This piece makes a cat toy ball roll: it hangs from the roll axis, and the motor pushes against it.
- Needed: at least 1.2 mN·m about the axis when held out level, for no more than 15 g.
- Datum: ball centre, Z along the axis; it hangs toward −Y.
- Carrier: flat shelf at z −5.6. Three plastic studs at radius 13.4, at 222, 270 and 318°, taper from 2.3 mm at the shelf to 1.9 mm at z 2.4. They are then formed into heads 3 mm wide and 0.9 mm high, which must not stand out.
- Room that it turns in: outside radius 9.3 and inside 17.6; from z −5.6 to 4.4. Near the top a fixed cone grows from radius 9.5 at z 3.6 to 10.5 at z 4.4. Keep 0.6 mm or more to everything fixed.
- It lands on plastic ribs in a fall, so no sharp edges.
- Quantity: 300,000 a year.

Pull per volume decides the material, and the quantity decides the process. Zinc is dense and die-casts to shape, holes included. Tumbling takes off the flash and sharp edges.

The section runs from radius 10.2 to 17 and is 9.2 mm high, which fills the room with its clearances. Of that ring I keep only what lies more than 3.4 mm below the axis. Going on up to a half ring would add 2.8 g for only 0.05 mN·m.

The result is about 13.3 g with its centre 10.2 mm from the axis: 0.0133 × 9.81 × 10.2 = 1.33 mN·m.

The sides have 1.5° of draft from the wide face, which sits on the shelf. The three stud holes taper the same way, from 2.4 to 2.0 mm, with 0.05 mm of clearance round the studs. Seats 3.4 mm wide and 1.2 mm deep sink the heads 0.3 mm below the top.

The model, in build123d:

```python
"""Weight."""

import math
from build123d import *

DRAFT = 1
CLEAR = 0.1
WEIGHT_RI, WEIGHT_RO, WEIGHT_CHORD, WEIGHT_Z, WEIGHT_HEIGHT, WEIGHT_ROUND = 10.2, 17, 3.4, -5.6, 9.2, 0.5
WEIGHT_DRAFT = 1.5
STUD_R, STUD_ANGLES, STUD_D = 13.4, (222, 270, 318), 2
HEAD_SEAT_D = 3.4
HEAD_SEAT_DEPTH = 1.2
FOOT = (Align.CENTER, Align.CENTER, Align.MIN)
TOP = (Align.CENTER, Align.CENTER, Align.MAX)


def polar(radius, angle):
    return radius * math.cos(math.radians(angle)), radius * math.sin(math.radians(angle))


def lean(height, angle=DRAFT):
    return height * math.tan(math.radians(angle))


WEIGHT_TOP = WEIGHT_Z + WEIGHT_HEIGHT
STUDS = [polar(STUD_R, angle) for angle in STUD_ANGLES]

seat_z = WEIGHT_TOP - HEAD_SEAT_DEPTH
with BuildPart() as weight:
    with BuildSketch(Plane.XZ) as section:
        with Locations(((WEIGHT_RI + WEIGHT_RO) / 2, WEIGHT_Z)):
            Trapezoid(WEIGHT_RO - WEIGHT_RI, WEIGHT_HEIGHT, 90 - WEIGHT_DRAFT, align=(Align.CENTER, Align.MIN))
        fillet(section.vertices().group_by(Axis.Y)[-1], WEIGHT_ROUND)
    revolve(axis=Axis.Z)
    # Only what hangs below a chord is kept, where each gram pulls most
    split(bisect_by=Plane.XZ.offset(WEIGHT_CHORD).shift_origin((0, -WEIGHT_CHORD, WEIGHT_Z)).rotated((WEIGHT_DRAFT, 0, 0)))
    with Locations(*[(x, y, seat_z) for x, y in STUDS]):
        Cone(HEAD_SEAT_D / 2, HEAD_SEAT_D / 2 + CLEAR, HEAD_SEAT_DEPTH, align=FOOT, mode=Mode.SUBTRACT)
        Cone(STUD_D / 2 + lean(seat_z - WEIGHT_Z, WEIGHT_DRAFT), STUD_D / 2, seat_z - WEIGHT_Z, align=TOP, mode=Mode.SUBTRACT)

result = weight.part
```
